- Handle and strain relief behind a twelve-way cable plug. People pull on it to unplug a motor's encoder.
- Datum: the plug's rear face, x = 0, forward toward the mating end.
- Plug: 26.4 × 9.6 mm in section. Corner lugs, 0.7 mm proud above and below, start at x = 10.6; everything ahead of them must stay free.
- Contacts: two rows of six at 4.2 mm pitch.
- Cable: 6 mm round jacket, entering from behind on the plug's centre line. Its nine 0.8 mm cores spread out to the contacts.
- A tug on the cable must not reach the crimped contacts.
- Used indoors in a dry cable duct, handled now and then.
- 30,000 a year.

The shell is gripped, bent at its tail and glued at both ends. PVC has some give for that, and moulds in one piece with a slide for the plug's seat and the cable's way.

The seat takes the plug's rear 10.6 mm, up to the lugs, with 0.04 mm for adhesive. Walls of about 2 mm around it make the body 30.6 mm wide and 13.8 mm high. Behind the seat a room 18.7 mm long lets the cores fan out to the outer contacts, 10.5 mm off centre.

The jacket is bonded into a boot 11 mm long. A pull therefore runs from jacket to shell to plug housing, and the cores stay slack. Three grooves around the boot let it bend with the cable.

Four shallow grooves across each broad face give the fingers a hold. They are 0.7 mm deep and leave about 1.7 mm of wall over the core room.

CAD program (build123d, mm):

```python
"""Backshell. Here x = 0 is the rear face of its body, without the boot; the plug's rear face lies at x = 20.9."""

from build123d import *

BOND = 0.04
LEAD_D = 6
PLUG_PITCH = 4.2
PLUG_WALL = 0.6
SHELL_L, SHELL_W, SHELL_H, SHELL_GRIP, BOOT_L = 31.5, 30.6, 13.8, 10.6, 11


def outline(*points, on=Plane.XZ, radius=0):
    """A closed polygon; on XZ it is the half section (r, z) of a round piece."""
    with BuildSketch(on) as s:
        Polygon(*points, align=None)
        if radius:
            fillet(s.vertices(), radius)
    return s.sketch


def plug_size(columns):
    return columns * PLUG_PITCH + 2 * PLUG_WALL, 2 * PLUG_PITCH + 2 * PLUG_WALL


w, h = plug_size(6)
with BuildPart() as p:
    with BuildSketch() as plan:
        Rectangle(SHELL_L, SHELL_W, align=(Align.MIN, Align.CENTER))
        fillet(plan.vertices().group_by(Axis.X)[0], 2)
    extrude(amount=SHELL_H / 2, taper=1, both=True)
    fillet([e for k in (0, -1) for e in p.edges().group_by(Axis.Z)[k] if e.center().X < SHELL_L - 1], 0.8)
    # ribbed strain relief
    ribs = [(-x - dx, r - x / 8 - cut) for r in [5.6] for x in (2.5, 5.3, 8.1) for dx, cut in ((0, 0), (0.1, 0.6), (1.1, 0.7), (1.2, 0.15))]
    revolve(outline((1, 0), (1, 5.7), *ribs, (0.05 - BOOT_L, 4.2), (-BOOT_L, LEAD_D / 2 + 0.4), (-BOOT_L, 0), on=Plane.XY), Axis.X)
    # four finger grooves, a panel and two pin marks on each face
    for side in (Plane.XY, Plane.XY.rotated((180, 0, 0))):
        with BuildSketch(side.offset(SHELL_H / 2)):
            with Locations([(3.6 + 3.7 * k, 0) for k in range(4)]):
                SlotOverall(SHELL_W - 6, 1.7, rotation=90)
        extrude(amount=-0.7, taper=3, mode=Mode.SUBTRACT)
        with BuildSketch(side.offset(SHELL_H / 2)):
            with Locations((23.5, 0)):
                RectangleRounded(8, SHELL_W - 6, 1.5)
        extrude(amount=-0.35, taper=3, mode=Mode.SUBTRACT)
        with BuildSketch(side.offset(SHELL_H / 2)):
            with Locations([(8.6, y) for y in (8.3, -8.3)]):
                Circle(0.8)
        extrude(amount=-1, taper=3, mode=Mode.SUBTRACT)
    # the plug's seat, the room for the cores, and the lead's way
    with BuildSketch(Plane.YZ.offset(SHELL_L - SHELL_GRIP)):
        Rectangle(w + BOND, h + BOND)
    extrude(amount=SHELL_GRIP, taper=-0.6, mode=Mode.SUBTRACT)
    with BuildSketch(Plane.YZ.offset(SHELL_L - SHELL_GRIP)):
        RectangleRounded(w - 0.8, h - 0.6, 1)
    extrude(amount=SHELL_GRIP + 2.2 - SHELL_L, taper=0.6, mode=Mode.SUBTRACT)
    with BuildSketch(Plane.YZ.offset(-BOOT_L)):
        Circle(LEAD_D / 2)
    extrude(amount=BOOT_L + 3, taper=-0.6, mode=Mode.SUBTRACT)

result = p.part
```
